- Guides two carbon brushes onto a motor's commutator and collects their current.
- Datum: shaft axis; "up" is radially outward, through the brushes.
- Commutator surface at radius 58. Its risers, at radius 70, begin 28 mm along the shaft from midway between the brushes. Each brush is 10 mm round the shaft, 20 along it and 32 tall; centres 23 mm apart along the shaft.
- Each brush has a coiled strip spring, 12 mm wide and 9.8 across, that follows it 16 mm down with 4.5 N. Its 0.5 mm clip straddles a wall 21 mm high.
- Support: a brass bar 12 mm square, top at radius 76, centre 22 mm to the side. It has M5 threads 23 mm to the side and ±11.5 mm along.
- A twin blade tab with an M4 screw takes both pigtails, 27.5 A in all.
- Carbon dust, vibration. 4,000 a year.

Brushes must slide freely for years, and the body is live, so it is phosphor bronze. Two deep pockets, clip recesses and a shelf in one piece suit investment casting; the pockets are then broached to size.

- Pockets of 10.1 x 20.1 mm give 0.1 mm of play. They run from radius 61 to 82: 3 mm clear of the commutator's surface, with 21 mm of guidance and exactly the clip's height.
- The spring coil follows the worn brush down inside the pocket. A recess 0.7 mm deep takes the 0.5 mm clip, so the brush does not rub on it.
- The wall between the pockets is 2.9 mm and the end walls are 4.4 mm. That makes the holder 52 mm long, and leaves 2 mm between its end and the turning risers.
- A 6 mm shelf reaches over the bar, with two 5.5 mm screw holes open to a straight driver from outside.
- The tab sits on a boss 2 mm high beside the brushes, midway along the holder and so equally far from both pigtails.

The part in build123d (millimetres):

```python
"""Brush holder. The shaft's axis is z, with the origin midway between the brushes; y points up, out through them, and x toward the bar."""

import math
from build123d import *

CLEAR = {3: 3.4, 4: 4.5, 5: 5.5, 6: 6.6, 8: 9, 10: 11, 12: 13.5, 16: 17}
UP, DOWN = (Align.CENTER, Align.CENTER, Align.MIN), (Align.CENTER, Align.CENTER, Align.MAX)


def polar(radius, angle):
    return radius * math.cos(math.radians(angle)), radius * math.sin(math.radians(angle))


HALF = 130
BRUSH = (10, 20)
BRUSH_ZS = (-11.5, 11.5)
HOLDER_WIDTH, HOLDER_LENGTH, HOLDER_FROM, HOLDER_TOP, POCKET_PLAY = 18, 52, 61, 82, 0.1
ARM = 12
ARM_AT = (22, 70)
ARM_TOP = ARM_AT[1] + ARM / 2
HOLDER_SCREWS = [(ARM_AT[0] + 1, z) for z in BRUSH_ZS]
SHELF_END = 30
SCROLL_WIDTH = 12
CLIP_RECESS = 0.7
CLIP_SEAT = -(BRUSH[0] + POCKET_PLAY) / 2 - CLIP_RECESS
TAB_X, TAB_BOSS, TAB_Y = 13.5, 8, HOLDER_TOP + 2  # the pigtails plug onto a twin blade of their own


def corner_arc(before, corner, after):
    """Where a corner's rounding begins and ends, and its radius, which is negative if it turns right."""
    here, radius = Vector(corner[:2]), corner[2] if len(corner) == 3 else 0
    back, on = (Vector(before[:2]) - here).normalized(), (Vector(after[:2]) - here).normalized()
    reach = radius and radius / math.tan(math.radians(back.get_angle(on)) / 2)
    return here + back * reach, here + on * reach, math.copysign(radius, on.cross(back).Z)


def corner_arcs(corners):
    return [corner_arc(*three) for three in zip(corners[-1:] + corners, corners, corners[1:] + corners[:1])]


def outline(corners, plane=Plane.XY):
    arcs = corner_arcs(corners)
    with BuildLine() as edge:
        for (start, end, radius), (following, *_) in zip(arcs, arcs[1:] + arcs[:1]):
            if radius:
                RadiusArc(start, end, -radius)
            if (following - end).length > 1e-6:
                Line(end, following)
    face = Face(edge.wire())
    return plane * (face if face.normal_at().Z > 0 else -face)


def wall(angle, z=0, out=HALF):
    """A plane that faces outward at this angle, so far out from the shaft's axis, its x along the shaft: 90 faces up, 0 toward the bar."""
    return Plane((*polar(out, angle), z), x_dir=(0, 0, 1), z_dir=(*polar(1, angle), 0))


def holes(plane, places, diameter, depth):
    with Locations(*(plane * Pos(*place) for place in places)):
        Cylinder(diameter / 2, depth, align=DOWN, mode=Mode.SUBTRACT)


def holder_body(stock=0):
    """A twin holder as cast; its pockets carry this much stock for the broach."""
    with BuildPart() as holder:
        side = [(-HOLDER_WIDTH / 2, HOLDER_FROM), (HOLDER_WIDTH / 2, HOLDER_FROM), (HOLDER_WIDTH / 2, ARM_TOP, 1.5), (SHELF_END, ARM_TOP), (SHELF_END, HOLDER_TOP), (-HOLDER_WIDTH / 2, HOLDER_TOP)]
        extrude(outline(side), HOLDER_LENGTH / 2, both=True)
        with Locations(wall(90, out=HOLDER_TOP) * Pos(0, TAB_X)):
            Cylinder(TAB_BOSS / 2, TAB_Y - HOLDER_TOP, align=UP)
        with BuildSketch(wall(90, out=HOLDER_TOP)):
            with Locations(*((z, 0) for z in BRUSH_ZS)):
                Rectangle(BRUSH[1] + POCKET_PLAY - 2 * stock, BRUSH[0] + POCKET_PLAY - 2 * stock)
                Rectangle(SCROLL_WIDTH + 0.5, -CLIP_SEAT, align=(Align.CENTER, Align.MAX))
        extrude(amount=HOLDER_FROM - HOLDER_TOP, mode=Mode.SUBTRACT)
    return holder.part


with BuildPart() as holder:
    add(holder_body())
    holes(wall(90, out=HOLDER_TOP), [(z, x) for x, z in HOLDER_SCREWS], CLEAR[5], HOLDER_TOP - ARM_TOP)
    holes(wall(90, out=TAB_Y), [(0, TAB_X)], 4, TAB_Y - ARM_TOP)

result = holder.part
```
